Air at up to 0.7 MPa drives a 44 mm piston 4 mm to and fro in this gripper section, of which 300 are made a year. Taking the front joint face as datum, it centres in a 30 mm housing bore ahead, and 44 mm back it takes a cover spigot of 43.96 mm diameter, 7 mm long. Four M5 screws on a 58 mm circle pass through. On the same circle two 4 x 10 mm dowels, each pressed 6 mm into this part, clock its neighbours: seen from the front, the housing's sits 30° above the horizontal on the left, the cover's 60°. A 13.95 mm rod runs in a 14 x 20 x 10 mm bush and a 14 x 2.5 mm O-ring, and the piston's hub must be stopped 16 mm back with 1,064 N behind it. The piston carries a 40 mm magnet, read by two switches for 8 mm T-grooves, centred 14 and 32 mm back on the underside; an M5 air fitting goes there too.

Pressure hardly loads the walls, so 6061-T6 is enough; hard anodising protects the bore from the seal. Bore and rod gland are turned in one chucking, nose and bush seat in the other.

At 72 mm outside diameter, the screw holes have 4.25 mm of metal on both sides. Hoop stress there is about 0.7 × 22 / 4.25 = 3.6 MPa.

A 16 mm wall stops the hub and holds the rod seal, whose 18.2 mm groove squeezes the cord by 15%. The bush sits partly in the wall and partly in a 4 mm nose, which also centres the housing.

A flat 33 mm from the axis carries the port and two T-grooves, 5 mm deep. The grooves stay 6.8 mm from the bore. The port's 2.5 mm airway enters 21.5 mm back, into the 2 mm gap round the magnet, so the piston never covers it.

CAD program (CadQuery, mm):

```python
"""Cylinder.

Z = 0 is the front joint face; Z points forward and Y is up. CYLINDER_AT and CLOSE_PORT_AT are depths behind the gripper's front face, which lies 71 mm ahead of the joint face.
"""

import math
import cadquery as cq

PILOT_PLAY = 0.04  # play of a centring spigot
PRESS = 0.02  # a hole that a dowel pin is pressed into is reamed this much under size
EDGE = 0.3  # broken edge
LEAD = 0.5  # lead-in of spigots and seats
SEAL_LEAD = (0.6, 1.6)  # 20 degree ramp that an O-ring passes: across, along
CLEARANCE = {5: 5.5, 6: 6.6}
PITCH = {2.5: 0.45, 5: 0.8, 6: 1}
SCREW = 5
SCREW_ANGLE = 45
HEAD_L = 23
HOUSING_L = 48
HOUSING_BORE = 30  # the housing's bore, which takes this part's nose
BODY_D = 72
CYLINDER_L = 44
BORE = 44
ROD_D = 14
NOSE_L = 4
WALL_L = 16
BUSH_OD = 20  # ISO 2795 bush as it sits: sold oversize outside and inside, it closes to 14 H7 on the mandrel that presses it in
BUSH_L = 10
ROD_HOLE = 14.2
ROD_GLAND = (18.2, 3.3)  # O-ring groove: diameter, width
ROD_GLAND_LAND = 2.7
BODY_PCD = 58
FLAT = 33
PORT = 5
PORT_THREAD_L = 6
AIRWAY_D = 2.5
CLOSE_PORT_AT = 92.5
GROOVE_X = 10
GROOVE_MOUTH = 5.3
GROOVE_LIP = 1.5
GROOVE_W = 6.5
GROOVE_DEPTH = 5
DOWEL_D = 4
DOWEL_PRESSED = 6
DOWEL_ROOM = 1
BODY_DOWEL_ANGLE = 150
COVER_DOWEL_ANGLE = 120
CYLINDER_AT = HEAD_L + HOUSING_L
ROD_GLAND_Z = -WALL_L + ROD_GLAND_LAND + ROD_GLAND[1] / 2


def polar(radius, angle):
    return radius * math.cos(math.radians(angle)), radius * math.sin(math.radians(angle))


def circle_of(pcd, start):
    """Four places on a pitch circle."""
    return [polar(pcd / 2, start + 90 * k) for k in range(4)]


BODY_SCREWS = circle_of(BODY_PCD, SCREW_ANGLE)
BODY_DOWEL = polar(BODY_PCD / 2, BODY_DOWEL_ANGLE)
COVER_DOWEL = polar(BODY_PCD / 2, COVER_DOWEL_ANGLE)
DOWEL_PRESS_D = DOWEL_D - PRESS
PRESS_HOLE_L = DOWEL_PRESSED + DOWEL_ROOM


def chamfered(corners):
    """The points of a closed half section. A corner is (diameter, z), with a third figure for its chamfer: one size, or (across, along)."""
    points = []
    for k, (d, z, *cut) in enumerate(corners):
        if not cut:
            points.append((d / 2, z))
            continue
        across, along = cut[0] if isinstance(cut[0], tuple) else cut * 2
        for d2, z2, *_ in (corners[k - 1], corners[(k + 1) % len(corners)]):
            points.append((d / 2 + math.copysign(across, d2 - d), z) if z2 == z else (d / 2, z + math.copysign(along, z2 - z)))
    return points


def turned(corners):
    """A half section revolved about Z."""
    return cq.Workplane("XZ").polyline(chamfered(corners)).close().revolve(360, (0, 0, 0), (0, 1, 0))


def gland(d, z, width, to_d):
    """The room of a groove."""
    return turned([(d, z - width / 2), (to_d, z - width / 2), (to_d, z + width / 2), (d, z + width / 2)])


def front(z):
    return cq.Workplane("XY", origin=(0, 0, z))


def back(z):
    """A face that looks rearward."""
    return cq.Workplane(cq.Plane(origin=(0, 0, z), xDir=(1, 0, 0), normal=(0, 0, -1)))


def underside(z):
    return cq.Workplane("XZ", origin=(0, -FLAT, z))


def drill_depth(size, thread_l):
    """A blind tapped hole is drilled 1.5 pitches past its thread."""
    return thread_l + 1.5 * PITCH[size]


def underside_section():
    """What the flat and the sensor grooves take from the round body."""
    mouth_y = -FLAT + GROOVE_DEPTH / 2
    slot_y = -FLAT + (GROOVE_LIP + GROOVE_DEPTH) / 2
    return (
        cq.Sketch()
        .push([(0, -FLAT - BODY_D / 2)])
        .rect(BODY_D, BODY_D)
        .reset()
        .push([(-GROOVE_X, mouth_y), (GROOVE_X, mouth_y)])
        .rect(GROOVE_MOUTH, GROOVE_DEPTH)
        .reset()
        .push([(-GROOVE_X, slot_y), (GROOVE_X, slot_y)])
        .rect(GROOVE_W, GROOVE_DEPTH - GROOVE_LIP)
        .reset()
        .clean()
    )


CYLINDER_SECTION = [
    (BUSH_OD, NOSE_L, LEAD), (HOUSING_BORE - PILOT_PLAY, NOSE_L, LEAD), (HOUSING_BORE - PILOT_PLAY, 0), (BODY_D, 0, EDGE),
    (BODY_D, -CYLINDER_L, LEAD), (BORE, -CYLINDER_L, SEAL_LEAD), (BORE, -WALL_L), (ROD_HOLE, -WALL_L, EDGE),
    (ROD_HOLE, NOSE_L - BUSH_L, EDGE), (BUSH_OD, NOSE_L - BUSH_L),
]

cylinder = (
    turned(CYLINDER_SECTION)
    .cut(gland(ROD_GLAND[0], ROD_GLAND_Z, ROD_GLAND[1], ROD_D))
    .cut(cq.Workplane("XY").placeSketch(underside_section()).extrude(-CYLINDER_L))
)
cylinder = (
    cylinder.copyWorkplane(front(0))
    .pushPoints(BODY_SCREWS)
    .hole(CLEARANCE[SCREW])
    .pushPoints([BODY_DOWEL])
    .cskHole(DOWEL_PRESS_D, DOWEL_D + 2 * EDGE, 90, PRESS_HOLE_L)
)
cylinder = (
    cylinder.copyWorkplane(back(-CYLINDER_L))
    .pushPoints([(COVER_DOWEL[0], -COVER_DOWEL[1])])
    .cskHole(DOWEL_PRESS_D, DOWEL_D + 2 * EDGE, 90, PRESS_HOLE_L)
)
cylinder = (
    cylinder.copyWorkplane(underside(CYLINDER_AT - CLOSE_PORT_AT))
    .pushPoints([(0, 0)])
    .cboreHole(PORT - PITCH[PORT], PORT, PORT_THREAD_L, drill_depth(PORT, PORT_THREAD_L))
    .pushPoints([(0, 0)])
    .hole(AIRWAY_D, FLAT - ROD_D)
)

result = cylinder
```
